Painted furniture and skirting boards should be touched by something soft when a 1.85 kg robot vacuum cleaner runs into them at 0.25 m/s. The part sits on the bumper's hard outer wall, which spans 174° round the front and leans slightly inward: its radius is 160 mm at 25 mm above the floor and 158.7 mm at 54 mm, where it begins to curve into the shoulder. Indoors, with dust and cleaning agents; 50,000 a year.

To touch first, the strip must stand out beyond every other part of the wall. It is about 3 mm thick and reaches a radius of 162 mm at its lower edge.

It runs from 43 to 53 mm above the floor. The top edge ends 1 mm below the point where the wall starts to curve, so the whole back lies on a plain cone and can be glued. An arc of 161° leaves about 7° of bare wall at each end.

The material is TPE, which is soft enough not to scratch. A straight extrusion would have to be bent round and would pull on its glue at both ends for life, so the strip is moulded to its final curve and lean. The outer edges are rounded by 0.3 mm.

The model, in CadQuery:

```python
"""Bumper strip."""

import cadquery as cq

BODY_R = 160
SEAM_Z = 25
SEAM_CHAMFER = 0.3
RIM_Z = 68
RIM = [(144.5, RIM_Z, 0.8), (150.6, 67.4, 1.5), (151.3, 64), (158.4, 61.2, 11)]
STRIP_Z0, STRIP_Z1, STRIP_R, STRIP_ARC = 43, 53, 161.8, 161


wall_r = lambda z: BODY_R - (z - SEAM_Z - SEAM_CHAMFER) * (BODY_R - RIM[-1][0]) / (RIM[-1][1] - SEAM_Z - SEAM_CHAMFER)
strip = (
    cq.Workplane("XZ")
    .polyline([
        (wall_r(STRIP_Z0), STRIP_Z0),
        (STRIP_R + 0.2, STRIP_Z0),
        (STRIP_R, STRIP_Z1),
        (wall_r(STRIP_Z1), STRIP_Z1),
    ])
    .close()
    .revolve(STRIP_ARC, (0, 0, 0), (0, 1, 0))
    .edges("%CIRCLE")
    .filter(lambda e: e.radius() > BODY_R)
    .fillet(0.3)
    .rotate((0, 0, 0), (0, 0, 1), -90 - STRIP_ARC / 2)
)

result = strip
```
